A zinc bob has to be locked on a metronome's pendulum rod, after being slid up or down by 1.5 mm to set the tempo. Design the piece that closes the bob's channel from behind and does the locking.

Datum is the rod's mid-plane, at the bob's centre. The rod is 2.4 mm wide and 1.1 thick, in a channel 2.5 wide. The bob's flat back lies 0.8 mm behind the datum, is 16.5 × 12.6 mm with rounded ends, and has two cast studs, 1.4 mm in diameter, 2.9 mm either side of centre. Their ends are headed over this piece to 2.1 mm across and 0.6 high.

Nothing, stud heads included, may stand more than 3.5 mm behind the datum, or it rubs on the case. The setting is made from behind, with the rod swung aside, and must survive knocks in a bag. Indoor air; 60,000 a year.

A flat plate across the channel, with a set screw in its middle bearing on the rod, locks the bob at any height and needs no notches in the rod.

The plate is 10 × 5 × 1.5 mm with 1 mm corners. Its thickness gives an M2 thread nearly four turns, and with the 0.6 mm stud heads it ends 2.9 mm behind the rod's mid-plane, inside the 3.5 allowed. The stud holes are 1.5 mm for 1.4 mm studs. That leaves 1.15 mm of metal between them and the thread, and 1.35 mm at the ends.

Mild steel DC01 holds a small thread better than the zinc of the bob would. The plate is pierced and blanked in a press, tapped, tumbled to take off the burrs, and zinc plated against rust. Being symmetrical, it can go on either way round.

CAD program (OpenSCAD, mm):

```openscad
// Bob clamp. Staked across the bob's channel. Its set screw locks the bob on the rod, and is reached with the rod swung aside.
// Z = 0 is the plate's rear face, 2.3 mm behind the rod's mid-plane, and +Z points forward, to the rod.

$fn = 96;

BOB_STUD_X = 2.9;
CLAMP_W = 10;
CLAMP_H = 5;
CLAMP_T = 1.5;
SET_D = 2;
STUD_D = 1.4;
CORNER_R = 1;

linear_extrude(CLAMP_T)
    difference() {
        offset(r = CORNER_R)
            square([CLAMP_W - 2 * CORNER_R, CLAMP_H - 2 * CORNER_R], center = true);
        for (x = [BOB_STUD_X, -BOB_STUD_X])
            translate([x, 0])
                circle(d = STUD_D + 0.1);
        circle(d = SET_D);
    }
```
